Background: a drone's 1.4 kg sensor stack hangs on three springs, so that rotor shake doesn't reach its cameras. This is the spring for the left and right sides; ten are made a year.

Datum: a frame tube's axis; y toward the stack, z up, x along the tube.
- Outer end: clamped between vertical faces at y = ±0.5, above z = 12, by two M2.5 screws at x = ±4, z = 19.
- Inner end: clamped between vertical faces at y = 43.5 and 44.5, by two M2.5 screws at x = ±4, z = -4.
- Between the ends a rubber mount and a stop fill the space up to z = 22.5.
- The hood leaves a slot 18 mm wide, up to z = 62.
- Vertical stiffness about 8 N/mm, with 5.5 mm of travel before the stop lands.
- The rubber does the damping.

A straight strip between the two ends would run into the rubber mount, so the spring climbs over it. The detour also adds length, and so softness, within a 44 mm span.

It is a strip 15 x 1 mm, laser-cut flat with its four 2.7 mm holes. It rises from the tube, climbs inward at 35° to the horizontal after a knee of 12 mm inner radius, and turns down at a crest of 4.5 mm. The knee is rolled and the crest bent on the brake. The top comes to z = 60, just under the slot's end, and the width leaves 1.5 mm a side.

At 5.5 mm of travel the spring carries about 46 N. Taken over the whole 44 mm span that is 2,000 N mm, and on a section of 2.5 mm³ about 810 MPa. Mild or ordinary stainless sheet would stay bent; hard-rolled 301 spring steel bears about 1,000 MPa. The stiffness is an estimate, to be measured on the first pair.

CAD program (CadQuery, mm):

```python
"""Side spring. Rises into the hood's flank, and turns down to its post."""

import math
import cadquery as cq

M25_CLEAR = 2.7
TAB_SCREW_Z = 19
SPRING_W = 15
SPRING_T = 1
SPRING_SPAN = 44
SPRING_HOLE_X = 4
SPRING_FROM = 13
SPRING_END = -7.5
SIDE_KNEE, SIDE_SLOPE, SIDE_KNEE_R, SIDE_CREST_R = 33.5, 35, 12, 4.5
POST_SCREW_Z = -4

slope = math.radians(SIDE_SLOPE)
crest = SIDE_KNEE + SPRING_SPAN * math.tan(slope)
# from each corner to the ends of its bend
knee_run = (SIDE_KNEE_R + SPRING_T / 2) * math.tan((math.pi / 2 - slope) / 2)
crest_run = (SIDE_CREST_R + SPRING_T / 2) * math.tan((math.pi / 2 + slope) / 2)

line = (
    cq.Workplane("YZ")
    .moveTo(0, SPRING_FROM)
    .lineTo(0, SIDE_KNEE - knee_run)
    .tangentArcPoint(
        (knee_run * math.cos(slope), SIDE_KNEE + knee_run * math.sin(slope)), relative=False
    )
    .lineTo(SPRING_SPAN - crest_run * math.cos(slope), crest - crest_run * math.sin(slope))
    .tangentArcPoint((SPRING_SPAN, crest - crest_run), relative=False)
    .lineTo(SPRING_SPAN, SPRING_END)
)
spring = cq.Workplane("XY", origin=(0, 0, SPRING_FROM)).rect(SPRING_W, SPRING_T).sweep(line)

for y, height in ((0, TAB_SCREW_Z), (SPRING_SPAN, POST_SCREW_Z)):
    spring = spring.cut(
        cq.Workplane("XZ", origin=(0, y, height))
        .pushPoints([(-SPRING_HOLE_X, 0), (SPRING_HOLE_X, 0)])
        .circle(M25_CLEAR / 2)
        .extrude(SPRING_T, both=True)
    )

result = spring
```
